A lidar looks out through a slot 50 mm high between two steel plates in a cleaning robot's body, and needs a clear view of at least 270 degrees. The part wanted closes the body behind it and holds the plates apart. From the lidar's axis, its housing reaches 32 mm back. A cable opening 110 mm wide runs from 88 to 238 mm back in both plates, and must stay hidden behind the part. The body's side walls, with inner faces 473 mm apart, begin 258 mm back. The upper plate carries circuit boards, and a leaning hand can add 200 N. We build 300 robots a year.

The view is limited by the points where this wall meets the side walls. They lie 236.5 mm out and 258 mm back, or 42.5 degrees from straight behind, so 275 degrees stay open as long as the wall keeps behind those two sight lines.

A strip with two folds does that. Its middle is flat, 80 mm wide and 57 mm behind the lidar's axis, which leaves 25 mm to the housing. From there two legs run back at about 45 degrees to the side walls, and pass ahead of the cable opening.

It is laser-cut from 1.5 mm mild steel, 50 mm high to fill the slot, then welded to both plates and powder-coated. Even if the flat middle alone carried the hand, 200 N on 80 × 1.5 mm would be under 2 MPa. Nor does it need the folds against buckling: even a flat strip of that width, 50 mm high and hinged at both plates, would stand about 19 kN.

The part in CadQuery (millimetres):

```python
"""Vee wall. Closes the body behind the lidar, and leaves it a fan of 270 degrees.
Drawn from the robot's origin, on the floor: the lidar's axis stands at x = 0, y = -268. The nose points to -y, so -x is the robot's right."""

import math

import cadquery as cq

SKIN = 1.5
DECK_Z = 256
BAND_Z = 306
BODY_X = 238
INNER_X = BODY_X - SKIN
VEE_NOSE, VEE_END_Y = (40, -211), -10


def mirrored(points):
    """The points of a right half, then their mirror images in reverse."""
    return [*points, *[(-x, y) for x, y in reversed(points)]]


bend = math.atan2(VEE_END_Y - VEE_NOSE[1], INNER_X - VEE_NOSE[0])
near = [(-INNER_X, VEE_END_Y), (-VEE_NOSE[0], VEE_NOSE[1])]
far = [
    (-INNER_X + SKIN * math.sin(bend), VEE_END_Y + SKIN * math.cos(bend)),
    (-VEE_NOSE[0] + SKIN * math.tan(bend / 2), VEE_NOSE[1] + SKIN),
]

# The sheet is bent with an inside radius of one thickness.
result = (
    cq.Workplane("XY", origin=(0, 0, DECK_Z))
    .polyline(mirrored(near) + mirrored(far)[::-1])
    .close()
    .extrude(BAND_Z - DECK_Z)
    .edges("|Z")
    .edges(">>Y[1]")
    .fillet(SKIN)
    .edges("|Z")
    .edges("<Y")
    .fillet(2 * SKIN)
)
```
